Where the upper arm swings past the turret of our robot, the turret's cover has a hollow edge. It needs a soft face there, since people's hands get near it.

Measure from the shoulder axis toward the base. The plastic shell's hollow face, to which your part is bonded, lies at about 93 mm on the centreline, 90 at 23 mm to either side, 85 at 41, 90 at 50, 102 at 62 and 118 at 80. The face runs from 2 mm past the arm's middle plane out to about 86 mm from the turret's axis. The edge of the cover's 6 mm foam pad carries it on to the turned surface, at about 92 mm, and your part is bonded to that too.

The upper arm's round end has a radius of 83 mm and swings 110° each way at 95°/s; its stops stand 2° further. Its neck behind that is 57 mm to each side at 73 mm from the axis, 64 mm at 99, and 79 mm at 126. They must never rub. Dry rooms; 150 a year.

Between the shell at 93 mm and the swinging end at 83 there are 10 mm to share. I give 5 mm to foam and leave 5 mm of air, enough for a soft part that is bonded by hand.

The band keeps its 5 mm all along the curve. Its two horns come down to 80 mm from the axis, 41 mm to each side. Beyond them it spreads away, but the upper arm's neck widens too. With 79 mm to each side, at 126 mm from the axis, that neck leaves about 1 mm at 110° at the band's outer corners, 91 mm to each side. An arm that is pushed on to its stop at 112° presses about 4 mm into them, and the two rub. A thinner band is no cure: to clear the neck by 1 mm, it would lose all its 5 mm there. So I ask the designer of the upper arm's covers to draw both halves in from 79 to 72 mm to each side, at 126 mm from the axis. The two tongues that line up the halves, 135 to 140 mm from the axis, would then stand in the narrower shell, so I ask for them to move 3 mm toward the elbow. The least gap at the stop is then about 1 mm, at the horns. The band below is drawn for those narrower covers. On the present ones, with their 79 mm, it still rubs at the stop, so its tool must wait until both changes are drawn.

A strip cut from sheet would wrinkle in these bends and show open cells at its edges. The band is moulded in a shut two-part tool, where the foam forms its own closed skin. The outline grows by 2 mm over 115 mm of width, which is 1° of draft, so the tool opens straight along the shoulder axis. The band's outer end follows the cover's turned surface and shows there as a 5 mm rim, since foam won't fill a feather edge.

The model, in CadQuery:

```python
"""Turret lip band."""

import cadquery as cq

TURRET = 136  # seam 1 to the shoulder axis
PAD_END = 5
LOBE_GAP, COVER_GAP, SEAM_GAP = 3, 0.8, 3.5  # middle plane to a lobe; between two halves; each side of a roll seam

end = TURRET - SEAM_GAP
band = 5
lip_vase = [(60, 86), (74, 91), (88, 92), (104, 91), (120, 91), (end - PAD_END, 91)]  # (z, radius)
lip = [(88, 0), (85, 22), (80, 41), (86, 53), (98, 65), (114, 83), (123, 105)]  # (z, half width)


def beside(curve, inset, count):
    """Evenly spaced points that lie inset to the left of a flat curve."""
    spots = [(curve.positionAt(k / count), curve.tangentAt(k / count)) for k in range(count + 1)]
    return [(p.x - inset * t.y, p.y + inset * t.x) for p, t in spots]


def smooth(plane, points):
    return plane.spline(points, parameters=list(range(len(points))))


def vase(rows):
    """A body of revolution about z through rows."""
    curve = cq.Edge.makeSpline([cq.Vector(r, z) for z, r in rows])
    points = beside(curve, 0, 18)
    return (
        smooth(cq.Workplane("XZ"), points)
        .lineTo(0, points[-1][1])
        .lineTo(0, points[0][1])
        .close()
        .revolve(360, (0, 0, 0), (0, 1, 0))
    )


def across(half):
    """The curve through (z, half width), on both sides."""
    return cq.Edge.makeSpline([cq.Vector(-w, z) for z, w in half[:0:-1]] + [cq.Vector(w, z) for z, w in half])


def keyhole(half, x, inset):
    """That curve as an outline across x, closed beyond the vase."""
    points, far = beside(across(half), inset, 44), 130 - inset
    return (
        smooth(cq.Workplane("YZ", origin=(x, 0, 0)), points)
        .lineTo(far, 2 * far)
        .lineTo(-far, 2 * far)
        .close()
        .val()
    )


def lip_key(inset):
    start = LOBE_GAP - COVER_GAP + bool(inset)
    key = cq.Solid.makeLoft([keyhole(lip, start, inset), keyhole(lip, start - 115, inset + 2)])
    return cq.Workplane(obj=key)


outside = vase(lip_vase).intersect(lip_key(0))
room = lip_key(band)

result = outside.cut(room)
```
